A glue valve must come off its tool plate for service and go back to the same place, with this bracket left on it. Datum: the lower dowel of the tool plate; x to the right, z up.

Tool plate: 4 mm dowels, m6, at 0/0 and 0/65, standing out 4.5; M4 threads at 0/20 and 0/80; lower edge at z -9. Valve: its flat rear face spans x 7 to 29, z -19 to 91, with 4 mm dowels at 18/26 and 18/59, standing out 6, and M4 threads, 7 deep, at 18/10 and 18/75. A camera bracket ends at x -6.5. The valve's face may stand up to 15 in front of the plate.

Allow for 5 kg, centred 49 mm in front of the bracket. The screws to the tool plate must be reached from the front with the valve in place. 300 a year.

Two screw patterns side by side settle the shape. The valve is screwed on from behind, and the bracket then goes to the tool plate with two screws beside the valve, where a key reaches them.

It is a 34 x 100 x 10 mm plate of 6061-T6, milled in two set-ups and anodised. It ends at x -5, 1.5 mm short of the camera bracket, and flush with the valve's right side and top.

The 10 mm are needed in depth: the valve's screw heads sink 4.4 mm into the back, which leaves 5.6 mm under them, and the slot for a valve dowel is 6.5 mm deep. For each pair, one dowel has a reamed hole and the other a slot that points at it, so a small error in their spacing does not jam the valve on its way back. The hole for the tool plate's lower dowel is 4.02 to 4.03 mm, reamed after anodising: an m6 dowel measures 4.004 to 4.012 mm, so at 4.00 mm the bracket would stick there. This leaves 0.008 to 0.026 mm of play. The hole for the valve's lower dowel is reamed after anodising too, but to 4.00 mm, as the bracket stays on the valve.

Strength is no issue. 49 N x 59 mm = 2.9 N m over screws 60 mm apart pulls one of them with 48 N.

The model, in CadQuery:

```python
"""Valve bracket. It stays on the valve, and goes back on two dowels of the tool plate.

The datum, the tool plate's lower dowel, lies here at x 14, z 20, and the plate's front face at y -49; y runs to the rear.
"""

import cadquery as cq

FRONT, REAR = (0, -1, 0), (0, 1, 0)
CLEARANCE = {3: 3.4, 4: 4.5, 5: 5.5, 6: 6.6, 8: 9}
COUNTERBORE = {3: 6, 4: 8, 5: 10, 6: 11}
lead_in = 0.3
slot_play, slot_travel = 0.03, 1  # of two dowels, one locates in a hole and the other in a slot that points at it
hole_play = 0.025  # 4.02 to 4.03, reamed after anodising, slides on an m6 dowel
ear_y = (-41, -33)
tool_plate_z = (11, 197)
tool_plate_thick = 8
bracket_thick = 10
tool_face = ear_y[0] - tool_plate_thick
bracket_face = tool_face - bracket_thick
valve_x, valve_z = 32, -39
valve_bracket_screws, valve_bracket_dowels = [(14, 40), (14, 100)], [(14, 20), (14, 85)]
valve_half = 11
valve_screws, valve_dowels = (69, 134), (85, 118)


def zx(points):
    """Points (x, z) in the order of the ZX plane."""
    return [(z, x) for x, z in points]


def dowel_slot(d, point, y, into, depth):
    """It is close across, and free toward the other dowel of the pair, which is above or below."""
    x, z = point
    width = d + slot_play
    mouth = cq.Plane(origin=(x, y, z), xDir=(0, 0, 1), normal=into)
    slot = cq.Workplane(mouth).slot2D(width + slot_travel, width).extrude(depth)
    wide = width + 2 * lead_in
    chamfer = cq.Workplane(mouth).slot2D(wide + slot_travel, wide).extrude(lead_in, taper=45)
    return slot.union(chamfer)


valve_holes, valve_pins = ([(valve_x, valve_z + z) for z in heights] for heights in (valve_screws, valve_dowels))

x_min, x_max = 9, valve_x + valve_half
z_min, z_max = tool_plate_z[0], 111

bracket = (
    cq.Workplane("XZ", origin=((x_min + x_max) / 2, tool_face, (z_min + z_max) / 2))
    .rect(x_max - x_min, z_max - z_min)
    .extrude(bracket_thick)
    .edges("|Y")
    .fillet(2)
)

bracket = (
    bracket.copyWorkplane(cq.Workplane("ZX", origin=(0, tool_face, 0)))
    .pushPoints(zx(valve_bracket_screws))
    .hole(CLEARANCE[4])
    .pushPoints(zx(valve_holes))
    .cboreHole(CLEARANCE[4], COUNTERBORE[4], 4.4)
    .pushPoints(zx(valve_bracket_dowels[:1]))
    .cskHole(4 + hole_play, 4 + hole_play + 2 * lead_in, 90)
    .pushPoints(zx(valve_pins[:1]))
    .cskHole(4, 4 + 2 * lead_in, 90)  # tight, as the bracket stays on the valve; reamed after anodising
)

bracket = bracket.cut(dowel_slot(4, valve_bracket_dowels[1], tool_face, FRONT, 5))
bracket = bracket.cut(dowel_slot(4, valve_pins[1], bracket_face, REAR, 6.5))

result = bracket
```
